The case carries a small motor and its gear train and guides one side of a sliding arm, indoors. Axes run along x; places are (y, z) from the middle of the housing's underside. The output shaft, 3.4 mm at this case, is at (-5.4, 18.0), two 1 by 10 mm gear pins are at (-7.16, 24.57) and (-1.16, 24.57), and the motor is at (4.66, 23.96). Wheels are up to 10.2 mm across, between x = 5.95 and 14.25; a lid closes them in from x = 12.6 with two 1.7 mm screws.

The motor's can, 10 by 8 mm, has its front face at x = 4.6 with a 4 mm nose. A pinion 5.6 mm wide and 9 mm across sits on the shaft at x = 0 and pushes with up to 22 N in use, or 53 N when the arm is forced by hand. A frame with its inner face at x = -4.6 must be screwed on from the left. Its cradle for the battery cell, up to 9.25 mm in radius round (7.8, 9.4), comes through the case's plane below the gears, with a channel ahead of it out to y = -8.55 and up to z = 6.75. A solder tag 2.4 mm wide, which reaches forward to y = -3.8 at z = 9.4, passes with it, and so does the frame's end wall: from y = 7.0 up to z = 18.2, from y = 9.1 (a ledge) up to z = 21.3, and from y = 10.8 above that. A circuit board rests on the case at z = 31.25. The arm's flange runs at y = -14.75 to -13.35, out to x = 6, from z = 2.9 to 31.3; 0.3 mm beyond either end of its stroke the arm meets its slot in the housing's shell. In assembly a pin through a 1.1 mm hole at (-14.05, 11.05), under the flange, sets the arm's height. Volume: 200,000 a year.

All axes sit in one PA6 moulding, so their distances come from one tool and not from assembly. It parts at the inner face of a 1.2 mm cheek at x = 4.6; gear room and posts draft away from it.

The gear room follows the wheels at 5.35 mm radius, about 0.27 mm clear of the largest, with a wall of about 1 mm. The shaft's bore is 3.5 mm and reaches inwards to x = 2.95, close to the pinion, so the push bends the shaft little.

The motor presses into a collar 3 mm long and 0.08 mm tight. A closed ring would be stiff and sensitive to size, so the collar is open at the back and springs. Two posts reach past the pinion to the frame and enter it by 0.5 mm, which centres both halves. Low bosses round the pins carry the gears, and the front rail holds the flange's groove with 0.1 mm of play on each side.

The model, in build123d:

```python
"""Gear case."""

import math
from build123d import *

DRAFT = 0.5  # degrees
PLAY = 0.1  # between housing pieces
LEAD_IN = 0.3
PLATE = 1.2  # inner walls
RIB = 1.0
CUBE = 34.5
HALF = CUBE / 2
FRONT_WALL = 1.2
SIDE_WALL = 1.5  # at the front; the draft thins it to 1.2
FRONT = -HALF + FRONT_WALL
STROKE = 12.0
RISE = 3.3
OVERRUN = 0.3  # from the firmware's limits, which are set on test, to the slot's ends
CHEEK_X = 4.6  # inner faces of frame and gear case
SLIDER_BOTTOM = 11.6
FLANGE_Y, FLANGE_T, FLANGE_X, FLANGE_TOP = -14.75, 1.4, 6.0, 28.0
GUIDE_FRONT, GUIDE_BACK, GUIDE_X = FRONT + 0.15, -12.1, 7.2
GUIDE_BOTTOM, GUIDE_TOP = SIDE_WALL + PLAY, CUBE - SIDE_WALL - PLAY
FINE_M = 0.3
LAST_M = 0.4
MOTOR_Z = 9
PINION_Z = 10
WHEEL_Z = 30
OUTPUT_Z = 24
RACK_W = 5.6
LAYER = 1.5
END_PLAY = 0.1
PIN_D, PIN_L = 1.0, 10.0  # ISO 8734
SHAFT_D = 3.4
RUN, PIN_RUN = 0.1, 0.04  # play of the shaft's bearings, and of the motor's nose in its hole
PIN_PRESS = 0.01  # it only centres the pins, which are captive between the case's floor and the lid or shell


def beside(centre, distance, angle):
    return centre[0] + distance * math.cos(math.radians(angle)), centre[1] + distance * math.sin(math.radians(angle))


OUTPUT = (-5.4, 18.0)
PIN_2_WAY, PIN_1_WAY, MOTOR_WAY = 105, 0, -6  # from each axis to the next
PIN_2 = beside(OUTPUT, LAST_M * (OUTPUT_Z + PINION_Z) / 2, PIN_2_WAY)
PIN_1 = beside(PIN_2, FINE_M * (WHEEL_Z + PINION_Z) / 2, PIN_1_WAY)
MOTOR = beside(PIN_1, FINE_M * (WHEEL_Z + MOTOR_Z) / 2, MOTOR_WAY)
TIMING_D = 1.1
ARM_TIMING = (FLANGE_Y + FLANGE_T / 2, SLIDER_BOTTOM - TIMING_D / 2)
CASE_FLOOR = CHEEK_X + PLATE
FIRST_LAYER = CASE_FLOOR + 0.15
CASE_RIM = 12.6
LID_TOP = 15.6
GEAR_ROOM_R, PINION_ROOM_R, CASE_WALL = 5.35, 2.3, 1.05
PIN_BOSS_R, BEARING_WALL = 1.1, 1.1
BEARING_X = RACK_W / 2 + 0.15  # the bearings' ends beside the rack pinion
LID_SCREWS = [(-9.5, 10.7), (7.6, 28.3)]
POST_REACH, POST_PILOT = 6.55, 0.5
POSTS = [(OUTPUT[0], OUTPUT[1] + way * POST_REACH) for way in (-1, 1)]
SCREW_L = 6.0
PILOT_D = 1.3
BOSS_R = 1.8
MOTOR_D = 10.0
MOTOR_FLATS = 8.0
MOTOR_NOSE_D = 4.0
COLLAR_L, MOTOR_PRESS = 3.0, 0.08  # the gear case's open collar springs onto the can
CELL = (7.8, 9.4)
BAY_R = 8.1
CRADLE_T = 1.15
CRADLE_END = 7.0
CHANNEL_Y, CHANNEL_TOP = -7.4, 5.6  # the channel ahead of the cell takes the frame's screws
CHANNEL_FRONT = CHANNEL_Y - CRADLE_T
UPRIGHT_Y = 10.8
CLIP_FLOOR = 18.7
TAG_W = 2.4
TAG_L = 3.8
SNAP_Z = 19.9
SNAP_W = 2.8
CATCH_Y, CATCH_TOP = 9.1, SNAP_Z + SNAP_W / 2  # the frame's ledges
BOARD_Z = 31.25  # the face with the parts, which looks down


def side(x):
    """The sketch plane (y, z) at x; it looks to the right."""
    return Plane.YZ.offset(x)


def span(u0, u1, v0, v1):
    """A rectangle's corners, for Polygon."""
    return [(u0, v0), (u1, v0), (u1, v1), (u0, v1)]


def drafted(section, amount, angle=DRAFT):
    """A sketch extruded with the moulds' draft, so that it shrinks on its way; its sides are true planes and cones."""
    solids = [Solid.extrude_taper(face, (0, 0, abs(amount)), angle) for face in section.sketch_local.faces()]
    return [section.workplanes[0].location * (solid if amount > 0 else solid.mirror(Plane.XY)) for solid in solids]


def motor_outline(play=0.0):
    with BuildSketch() as outline:
        Circle(MOTOR_D / 2 + play)
        Rectangle(2 * MOTOR_D, MOTOR_FLATS + 2 * play, mode=Mode.INTERSECT)
    return outline.sketch


def guide_outline():
    """The thick front rail of a cheek (y, z)."""
    with BuildSketch() as outline:
        Polygon(span(GUIDE_FRONT, GUIDE_BACK, GUIDE_BOTTOM, GUIDE_TOP), align=None)
        chamfer(outline.vertices().group_by(Axis.X)[0], 2 * LEAD_IN)
    return outline.sketch


def groove(way):
    """The slider's right (1) or left (-1) groove with its lead-in; its ends lie past the slot's, so the arm meets its slot first."""
    bottom, top = SLIDER_BOTTOM + RISE - STROKE - OVERRUN - PLAY, FLANGE_TOP + RISE + OVERRUN + PLAY
    with BuildPart() as room:
        with BuildSketch(side(way * CHEEK_X)):
            Polygon(span(FLANGE_Y - PLAY, FLANGE_Y + FLANGE_T + PLAY, bottom, top), align=None)
        extrude(amount=way * (FLANGE_X + PLAY - CHEEK_X))
        with BuildSketch(side(way * CHEEK_X), mode=Mode.PRIVATE) as mouth:
            Polygon(span(FLANGE_Y - PLAY - LEAD_IN, FLANGE_Y + FLANGE_T + PLAY + LEAD_IN, bottom - LEAD_IN, top + LEAD_IN), align=None)
        add(drafted(mouth, way * LEAD_IN, 45))
    return room.part


def cradle_outline(play=0.0):
    """The outside of the cell's cradle and the channel ahead of it (y, z)."""
    with BuildSketch() as outline:
        with Locations(CELL):
            Circle(BAY_R + CRADLE_T + play)
        Polygon(span(CHANNEL_FRONT - play, CELL[0], -1, CHANNEL_TOP + CRADLE_T + play), align=None)
        Polygon(span(-HALF, CELL[0], 0, CUBE), align=None, mode=Mode.INTERSECT)
    return outline.sketch


def motor_lead_in(x, way, play):
    """The chamfer at the mouth of a seat for the motor, which lies that way from x."""
    with BuildSketch(side(x)) as mouth:
        with Locations(MOTOR):
            add(motor_outline(play + LEAD_IN))
    return drafted(mouth, way * (LEAD_IN + PLAY), 45)


def gear_room_outline(wall=0.0):
    """The room round the wheels (y, z), grown by a wall."""
    with BuildSketch() as outline:
        Polygon(OUTPUT, PIN_1, PIN_2, align=None)
        offset(amount=GEAR_ROOM_R + wall)
        with Locations(MOTOR):
            Circle(PINION_ROOM_R + wall)
    return outline.sketch


def ears_outline(tie):
    """The lid screws' bosses (y, z), each tied to the gear room's wall."""
    with BuildSketch() as outline:
        for screw, hub in zip(LID_SCREWS, (OUTPUT, MOTOR)):
            with Locations(screw):
                Circle(BOSS_R)
            SlotCenterPoint(((screw[0] + hub[0]) / 2, (screw[1] + hub[1]) / 2), screw, tie)
    return outline.sketch


second_pin = LID_TOP - PIN_L
with BuildPart() as case:
    with BuildSketch(side(CHEEK_X)):  # cheek; the board rests on its top edge
        Polygon((GUIDE_BACK, GUIDE_BOTTOM), (CHANNEL_FRONT - PLAY, GUIDE_BOTTOM), (CHANNEL_FRONT - PLAY, CHANNEL_TOP + CRADLE_T + PLAY),
                (-TAG_L - 2 * PLAY, CHANNEL_TOP + CRADLE_T + PLAY), (-TAG_L - 2 * PLAY, CELL[1] + TAG_W / 2 + 2 * PLAY),
                (CRADLE_END, CELL[1] + TAG_W / 2 + 2 * PLAY), (CRADLE_END, CLIP_FLOOR), (CATCH_Y - PLAY, CLIP_FLOOR),
                (CATCH_Y - PLAY, CATCH_TOP + PLAY), (UPRIGHT_Y - RIB, MOTOR[1]), (UPRIGHT_Y - RIB, BOARD_Z),
                (GUIDE_BACK, BOARD_Z), align=None)
        add(cradle_outline(PLAY / 4), mode=Mode.SUBTRACT)
    extrude(amount=PLATE)
    with BuildSketch(side(CHEEK_X)):
        add(guide_outline())
    extrude(amount=GUIDE_X - CHEEK_X)
    for outline in (gear_room_outline(CASE_WALL), *ears_outline(PLATE).faces()):
        with BuildSketch(side(CASE_FLOOR), mode=Mode.PRIVATE) as section:
            add(outline)
        add(drafted(section, CASE_RIM - CASE_FLOOR))
    with BuildSketch(side(CASE_RIM), mode=Mode.PRIVATE) as section:
        add(gear_room_outline())
    add(drafted(section, CASE_FLOOR - CASE_RIM), mode=Mode.SUBTRACT)
    add(groove(1), mode=Mode.SUBTRACT)
    with Locations(side(GUIDE_X).location * Pos(ARM_TIMING)):
        Hole(TIMING_D / 2, GUIDE_X - FLANGE_X)
    for pin, top in ((PIN_1, FIRST_LAYER - END_PLAY / 2), (PIN_2, FIRST_LAYER + LAYER - END_PLAY / 2)):  # thrust bosses
        with BuildSketch(side(CASE_FLOOR)):
            with Locations(pin):
                Circle(PIN_BOSS_R)
        extrude(amount=top - CASE_FLOOR)
    with BuildSketch(side(CHEEK_X)):  # the floor of the first pin's seat
        with Locations(PIN_1):
            Circle(PIN_D / 2 + PLATE)
    extrude(amount=-PLATE)
    with BuildSketch(side(CHEEK_X)):  # the motor's collar, open to the back
        with Locations(MOTOR):
            add(motor_outline(RIB))
            Polygon((0, 0), (MOTOR_D, -MOTOR_D), (MOTOR_D, MOTOR_D), align=None, mode=Mode.SUBTRACT)
    extrude(amount=-COLLAR_L)
    with BuildSketch(side(CHEEK_X)):
        with Locations(MOTOR):
            add(motor_outline(-MOTOR_PRESS / 2))
    extrude(amount=-COLLAR_L, mode=Mode.SUBTRACT)
    add(motor_lead_in(CHEEK_X - COLLAR_L, 1, -MOTOR_PRESS / 2), mode=Mode.SUBTRACT)
    with BuildSketch(side(CHEEK_X), mode=Mode.PRIVATE) as section:  # posts
        with Locations(*POSTS):
            Circle(BOSS_R)
    add(drafted(section, -2 * CHEEK_X - POST_PILOT))
    chamfer(case.edges().group_by(Axis.X)[0], 0.2)
    with BuildSketch(side(-CHEEK_X - POST_PILOT)):
        with Locations(*POSTS):
            Circle(PILOT_D / 2)
    extrude(amount=2 * CHEEK_X, mode=Mode.SUBTRACT)
    with BuildSketch(side(CHEEK_X)):  # bearing
        with Locations(OUTPUT):
            Circle((SHAFT_D + RUN) / 2 + BEARING_WALL)
    extrude(amount=BEARING_X - CHEEK_X)
    with Locations(side(CASE_FLOOR).location * Pos(OUTPUT)):
        CounterSinkHole((SHAFT_D + RUN) / 2, (SHAFT_D + RUN) / 2 + LEAD_IN, CASE_FLOOR - BEARING_X, 90)
    with Locations(side(CASE_FLOOR).location * Pos(MOTOR)):
        Hole((MOTOR_NOSE_D + PIN_RUN) / 2, PLATE)
    with Locations(*[side(CASE_RIM).location * Pos(screw) for screw in LID_SCREWS]):
        CounterSinkHole(PILOT_D / 2, PILOT_D / 2 + LEAD_IN, SCREW_L, 90)
    for pin, floor in ((PIN_1, CHEEK_X), (PIN_2, second_pin)):  # the pins are pressed in
        with BuildSketch(side(floor)):
            with Locations(pin):
                Circle((PIN_D - PIN_PRESS) / 2)
        extrude(amount=2 * LAYER, mode=Mode.SUBTRACT)

result = case.part
```
